Cables and hoses pass through a fixed steel tube in a robot's shoulder and twist 180° each way as the arm turns. Each end of the tube needs a part that keeps its edge off them.

- Tube: 30 mm bore, 34 mm outside.
- Inside each mouth is a groove 30.8 mm across, from 6.8 to 9.8 mm behind the end face.
- With both parts fitted, the tube is pushed through a spinning shaft with a 36 mm bore, and must not touch it afterwards.
- The harness is about 11 mm thick, greased, and its plugs are drawn through one by one. Keep the passage at 25 mm or more.
- Fitted by hand, without tools.
- Two per robot, 1,200 a year.

The cables rub here on every move, so I choose acetal, which slides well and is springy enough to snap into the tube's groove. It is turned from bar in two chuckings, then slotted with a saw.

The sleeve reaches 10 mm into the tube. Its barb is 30.6 mm across, 0.6 mm over the bore, and sits 7 mm behind the mouth, where the groove takes it. A cone from 29.6 mm leads it in. Behind the barb the neck is plunged to 29.9 mm, so only the barb has to squeeze through. As a closed ring it couldn't be fitted by hand: to squeeze it by 0.6 mm would take a push of about 1,000 N, some ten times what a hand gives. So the sleeve has eight slots 0.8 mm wide and 10 mm long, from its end up to the lip (four saw cuts straight across, deburred so that they don't scrape the cables); its fingers snap in at 60 to 90 N.

The lip is 3 mm high and 33.6 mm across. It covers the tube's edge but stays inside its 34 mm, so it passes the 36 mm shaft.

The 1.5 mm wall leaves a 27 mm passage. A 1.5 mm chamfer at the lip takes away the corner that the cables would bend over.

CAD program (build123d, mm):

```python
"""J1 cable bush."""

import math
from types import SimpleNamespace
from build123d import *

J1 = SimpleNamespace(size=32, flange_d=147, flange_t=11, pcd=132, m=5, body_d=115, depth=32.5, out_z=25, input_z=39.5, bore=36, shaft_d=44, out_d=97, out_pcd=72,
                     in_d=54, in_pcd=45, in_m=4, stator_d=100, stack=15, winding=6, gap_d=75, rotor_bore=63, slots=24, poles=28,
                     journal=60, bearing_d=78, bearing_w=10, housing_d=121, hollow=53, tube_bore=30, collar_d=39, seal=110, seal_w=7)
J2 = SimpleNamespace(size=25, flange_d=115, flange_t=9, pcd=102, m=4, body_d=90, depth=27.5, out_z=21, input_z=33.5, bore=29, shaft_d=35, out_d=76, out_pcd=57,
                     in_d=42, in_pcd=35.5, in_m=3, stator_d=85, stack=13, winding=5.5, gap_d=63, rotor_bore=53, slots=18, poles=20,
                     journal=50, bearing_d=65, bearing_w=7, housing_d=94, hollow=42.5, tube_bore=24, collar_d=31, seal=90, seal_w=6)
OUTPUT_FLOOR = 12
SHORT_POST = 12
BEARING_LIP = 2
WAVE_ROOM = 2
SNAP_RING, SNAP_GROOVE = (5, 2, 8), (1.5, 2.15)
SENSOR_T = 0.9
SENSOR_GAP = 0.5
for j in (J1, J2):
    j.head_z = j.m + 0.4 - j.flange_t  # floor of the flange's counterbores
    j.stack_z = j.input_z + 6
    j.lip_z = j.stack_z + j.stack + j.winding + 2
    j.bearing_z = j.lip_z + BEARING_LIP + WAVE_ROOM
    j.end_z = j.bearing_z + j.bearing_w + 1
    j.groove_d, j.groove_z = j.journal - 2 * SNAP_GROOVE[0], j.bearing_z + j.bearing_w
    j.hub_z = j.groove_z + SNAP_RING[1] + 1
    j.ring_top = j.end_z + SHORT_POST - SENSOR_T - SENSOR_GAP
    j.tube_ends = -j.out_z - OUTPUT_FLOOR, j.end_z + SHORT_POST - 1
    j.lead_r = (j.stator_d + j.gap_d) / 4 + 1.5
CABLE_BUSH = (1.5, 3, 10)  # wall, lip, length in the tube
BARB, BARB_AT = 0.6, 7  # the bush's snap ring: over the tube's bore, behind its mouth
BUSH_SLOTS = (8, 0.8)  # number, width; they part the sleeve into fingers that a hand can snap in


def broken(line):
    """A turned outline of (diameter, z) corners; a third number chamfers that corner."""
    out = []
    for k, (d, z, *edge) in enumerate(line):
        for other in (line[k - 1], line[(k + 1) % len(line)]) if edge else ():
            share = edge[0] / math.hypot((other[0] - d) / 2, other[1] - z)
            out.append((d + (other[0] - d) * share, z + (other[1] - z) * share))
        out += [] if edge else [(d, z)]
    return out


def half_section(line):
    return Face(Wire.make_polygon([(d / 2, 0, z) for d, z in broken(line)]))


def recess(d0, d1, z0, z1):
    return half_section([(d0, z0), (d1, z0), (d1, z1), (d0, z1)])


def liner_outline(j):
    """z = 0 is the tube's end; the flared lip stands above it."""
    wall, lip, long = CABLE_BUSH
    return ([(j.tube_bore - 0.4, -long), (j.tube_bore + BARB, -BARB_AT - 0.6), (j.tube_bore + BARB, 0), (j.bore - 2.4, 0), (j.bore - 2.4, lip, 0.5)],
            [(j.tube_bore - 2 * wall, lip, 1.5), (j.tube_bore - 2 * wall, -long, 0.5)])


def bush_neck(j):
    return j.tube_bore + BARB, j.tube_bore - 0.1, -BARB_AT, 0


j = J1

with BuildPart() as bush:
    revolve(half_section(sum(liner_outline(j), [])))
    revolve(recess(*bush_neck(j)), mode=Mode.SUBTRACT)
    with PolarLocations(j.tube_bore / 2, BUSH_SLOTS[0]):  # sawn from the sleeve's end up to the lip, and deburred
        Box(6, BUSH_SLOTS[1], 2 * CABLE_BUSH[2], align=(Align.CENTER, Align.CENTER, Align.MAX), mode=Mode.SUBTRACT)

result = bush.part
```
